Four circuit boards sit inside the column of a walking-training robot, two on each side of its square steel upright. Design what holds one side's pair; the same piece should serve both sides. 300 a year.

- The upright's side is 50.8 mm wide, with two M3 threads on its centre line, 202 mm apart.
- Each board is 88 × 56 mm, with M3 holes at 80 × 48 mm. They stand one above the other, with their backs 6 mm from the upright's side and their middles 2 mm to the rear of its centre line.
- The pair must be wired and screwed up on the bench, then go in and come out as one.
- A bundle of leads runs down behind the boards, 43 mm to the rear of the upright's centre line. It must be held there, so that it doesn't pull on the sockets.

A flat plate is enough: the upright gives the stiffness, and the boards weigh little. I cut it by laser from 1.52 mm 5052 sheet, 218 × 60 mm, with no bends.

The boards are 94 mm apart from middle to middle, which leaves 6 mm between them. Together they cover 182 mm, so the fixing holes, 202 mm apart, lie beyond their ends. A screwdriver reaches both screws with the boards in place, and the pair comes off as one.

Eight 4.2 mm holes take self-clinching standoffs. They are pressed in flush at the back, so the plate lies flat on the upright, and no nuts are needed behind it.

For the leads, a tab 10 mm wide reaches 51 mm to the rear of the centre line. Two 3 mm holes in it, 7 mm apart about the bundle's line, take a cable tie. For the other side the plate is turned end for end, and the tab still points to the rear.

The part in FreeCAD (millimetres):

```python
"""Board carrier."""

import FreeCAD as App
import Part
from FreeCAD import Vector

SIDES = (1, -1)
BOARD_HOLES = (80, 48)
BOARD_PITCH = 94
BOARD_Y = 2
CARRIER_T = 1.52
CARRIER = (218, 60)
CARRIER_SCREW_PITCH = 202
TIE_AT = 23
TIE_Y = 43
TIE_PITCH = 7
TIE_TAB = (10, 51)
CLEAR = {3: 3.4, 4: 4.5, 5: 5.5, 6: 6.6}  # ISO 273, medium
CLINCH_HOLE = 4.2  # for M3 self-clinching nuts and standoffs


def corners(at, size):
    return [(at[0] + a * size[0] / 2, at[1] + b * size[1] / 2) for a in SIDES for b in SIDES]


def carrier_screws():
    return [(side * CARRIER_SCREW_PITCH / 2, 0) for side in SIDES]


def carrier_standoffs():
    return [p for side in SIDES for p in corners((side * BOARD_PITCH / 2, BOARD_Y), BOARD_HOLES)]


def rounded_plate(size, radius, corner):
    plate = Part.makeBox(size[0], size[1], CARRIER_T, corner)
    upright = [e for e in plate.Edges if e.BoundBox.ZLength > CARRIER_T / 2]
    return plate.makeFillet(radius, upright)


plate = rounded_plate(CARRIER, 5, Vector(-CARRIER[0] / 2, BOARD_Y - CARRIER[1] / 2, 0))
tab = rounded_plate(TIE_TAB, 3, Vector(TIE_AT - TIE_TAB[0] / 2, 0, 0))
carrier = plate.fuse(tab).removeSplitter()

drills = []
for holes, d in ((carrier_standoffs(), CLINCH_HOLE), (carrier_screws(), CLEAR[3]), ([(TIE_AT, TIE_Y + side * TIE_PITCH / 2) for side in SIDES], 3)):
    for x, y in holes:
        drills.append(Part.makeCylinder(d / 2, CARRIER_T + 2, Vector(x, y, -1)))

result = carrier.cut(drills)
Part.show(result)
```
